Cables that move with a robot's joints must be held firmly where their free length begins. At three places a pair of lines lies in a slit rubber block, 36 mm wide, 20 mm high and 12 mm long between lips that overlap its holder's faces. This part holds the block down on a flat wall: once on a cast-iron pad, once on an aluminium deck and once on a 4 mm steel plate. All three places use the same part. The cables tug with some tens of newtons, thousands of times a day, and the rubber must not be crushed, however hard the part is tightened. Sharp edges would cut the lips. The three places together take 4,500 a year.

A flat bridge does the job: two legs and a crown round the block. It has one outline and constant thickness, so it is laser-cut from 12 mm 5052-H32 plate with no bending, and tumbled to round the edges that the rubber's lips touch. The thickness matches the 12 mm between those lips, which keep the block from creeping out.

The opening is 36 × 20 mm with 3 mm corners, the block's own size. The legs land metal to metal on the wall, so further tightening loads the legs and not the rubber.

Each leg is 10 mm wide, and the crown is 6 mm thick, which makes the clamp 56 × 26 mm overall. A 4.5 mm hole runs down each leg for a long M4 screw, with 2.75 mm of metal at its thinnest. The holes are drilled in a jig, as they are 26 mm deep in the plate's edge.

CAD program (build123d, mm):

```python
"""Base clamp."""

import math
from typing import NamedTuple
from build123d import *

Z = Vector(0, 0, 1)
PITCH = {3: 0.5, 4: 0.7, 5: 0.8, 6: 1, 8: 1.25, 10: 1.5, 12: 1.75}
CLEARANCE = {3: 3.4, 4: 4.5, 5: 5.5, 6: 6.6, 8: 9, 10: 11, 12: 13.5, 16: 18}
COUNTERBORE = {3: 6, 4: 8, 5: 10, 6: 11, 8: 15, 10: 18}
SEMS = "Sems screw"  # ISO 10644: a cap screw whose washers are captive
WASHERS = {  # bore, outside, thickness
    "Washer M4": (4.3, 9, 0.8), "Washer M5": (5.3, 10, 1), "Washer M6": (6.4, 12, 1.6), "Washer M12": (13, 24, 2.5), "Spring washer M5": (5.3, 10, 0.5),
    "Wide washer M3": (3.2, 12, 1), "Thick washer M5": (5.3, 15, 2), "Wide washer M6": (6.4, 18, 1.6), "Hardened washer M10": (10.5, 20, 2), "Insulating washer": (6.5, 21, 3),
}


class Cut(NamedTuple):
    """A machined feature. It goes in from its spots against `out`; a pass is the floor that a cutter leaves along them."""

    name: str
    kind: str  # drill, tap, ream, bore or pass
    spots: list
    out: Vector
    d: float
    depth: float
    lead: float = 0  # chamfer at the mouth of a seat
    cored: float = 0  # diameter that is open before the cut
    above: float = 0  # metal over the mouth
    fine: float = 0  # pitch of a thread that isn't coarse

    def pitch(self):
        return self.fine or PITCH[self.d]

    def moved(self, place):
        return self._replace(spots=[at(place, p) for p in self.spots], out=way(place, self.out))


class Bolts(NamedTuple):
    """Like screws, their heads or washers on `seats`, that pass through `grip` of metal into a thread."""

    name: str
    size: int
    length: int
    seats: list
    out: Vector
    grip: float
    sunk: float = 0
    head: str = "Cap screw"
    washers: tuple = ()

    def moved(self, place):
        return self._replace(seats=[at(place, p) for p in self.seats], out=way(place, self.out))

    def lift(self, count=None):
        return sum(WASHERS[washer][2] for washer in self.washers[:count])

    def stack(self):
        """Loose washers and screw, from the work outward: each piece with its places."""
        loose = () if self.head == SEMS else self.washers
        return [(piece, shifted(self.seats, self.out * self.lift(k))) for k, piece in enumerate([*loose, screw_name(self)])]

    def through(self):
        d = WASHERS[self.washers[0]][1] + 1 if self.washers else COUNTERBORE[self.size]
        sunk = [Cut(f"{self.name} counterbores", "bore", shifted(self.seats, self.out * self.sunk), self.out, d, self.sunk)] if self.sunk else []
        return sunk + [Cut(f"{self.name} holes", "drill", self.seats, self.out, CLEARANCE[self.size], self.grip + 0.5)]

    def tapped(self, wall=0):
        depth = max(self.length - self.lift() - self.grip, wall + 0.5) + 2 * PITCH[self.size]
        return [Cut(f"{self.name} threads", "tap", shifted(self.seats, self.out * -self.grip), self.out, self.size, depth)]


def screw_name(bolts):
    return f"{bolts.head} M{bolts.size}x{bolts.length}"


def at(place, *point):
    return (place * Pos(Vector(*point))).position


def way(place, direction):
    return at(place, direction) - place.position


def shifted(points, by):
    return [Vector(p) + by for p in points]


def on_z(z, spots):
    return [Vector(x, y, z) for x, y in spots]


def outline(points, radius=0):
    """A polygon with round corners; a third number at a point is its own radius."""
    with BuildSketch() as sketch:
        area = sum(a[0] * b[1] - a[1] * b[0] for a, b in zip(points, points[1:] + points[:1]))
        Polygon(*[p[:2] for p in (points if area > 0 else points[::-1])], align=None)
        for u, v, r in ((*p, radius)[:3] for p in points):
            if r:
                fillet(sketch.vertices().sort_by_distance((u, v, 0))[0], r)
    return sketch.sketch


def pilot(cut):
    """Diameter and full depth of the drill under a hole."""
    if cut.kind == "tap":
        return round(cut.d - cut.pitch() + 0.01, 1), cut.depth + 2 * cut.pitch()
    return (round(cut.d - 0.2, 1), cut.depth + 1) if cut.kind == "ream" else (cut.d, cut.depth)


def swept(cut):
    """The room that a machined feature takes out."""
    if cut.kind == "pass":
        floor = Plane(cut.spots[0], z_dir=cut.out)
        path = [floor.to_local_coords(p) for p in cut.spots]
        with BuildSketch() as track:
            for a, b in zip(path, path[1:]):
                with Locations(((a.X + b.X) / 2, (a.Y + b.Y) / 2)):
                    SlotCenterToCenter((b - a).length, cut.d, rotation=math.degrees(math.atan2(b.Y - a.Y, b.X - a.X)))
        return [Solid.extrude(floor * face, cut.out * cut.depth) for face in track.faces()]
    r = cut.d / 2
    profile = [(0, cut.above), (r + cut.lead, cut.above)]
    profile += [(r + cut.lead, 0)] * bool(cut.lead and cut.above) + [(r, -cut.lead)] * bool(cut.lead) + [(r, -cut.depth)]
    if cut.kind == "bore":
        profile.append((0, -cut.depth))
    else:
        d, depth = pilot(cut)
        profile += [(d / 2, -cut.depth), (d / 2, -depth)] * (d < cut.d) + [(0, -depth - d / 2 * math.tan(math.radians(20)))]
    tool = Solid.revolve(Face(Wire.make_polygon([(u, 0, v) for u, v in profile])), 360, Axis.Z)
    return [Plane(p, z_dir=cut.out) * tool for p in cut.spots]


def machine(cuts):
    """Takes holes, seats and faces out of the piece that is being built."""
    add([room for cut in cuts for room in swept(cut)], mode=Mode.SUBTRACT)


CLAMP_THICK = 12
CLAMP_LEG = 10
CLAMP_CROWN = 6
BASE_SADDLE = (36, 20)
LINER_CORNER = 3
SADDLE_TOP = BASE_SADDLE[1] + CLAMP_CROWN
SADDLE_BOLTS = Bolts("clamp", 4, 35, on_z(SADDLE_TOP, [(s * (BASE_SADDLE[0] + CLAMP_LEG) / 2, 0) for s in (-1, 1)]), Z, SADDLE_TOP)


def clamp_blank(width, height, corner=0):
    half, top = width / 2 + CLAMP_LEG, height + CLAMP_CROWN
    with BuildSketch() as blank:
        add(outline([(-half, 0), (half, 0), (half, top, 1.5), (-half, top, 1.5)]))
        RectangleRounded(width, 2 * height, corner or height / 2, mode=Mode.SUBTRACT)
    return blank.sketch


def clamp(width, height, holes, corner=0):
    with BuildPart() as saddle:
        extrude(Plane.XZ * clamp_blank(width, height, corner), CLAMP_THICK / 2, both=True)
        machine(holes)
    return saddle.part


result = clamp(*BASE_SADDLE, SADDLE_BOLTS.through(), LINER_CORNER)
```
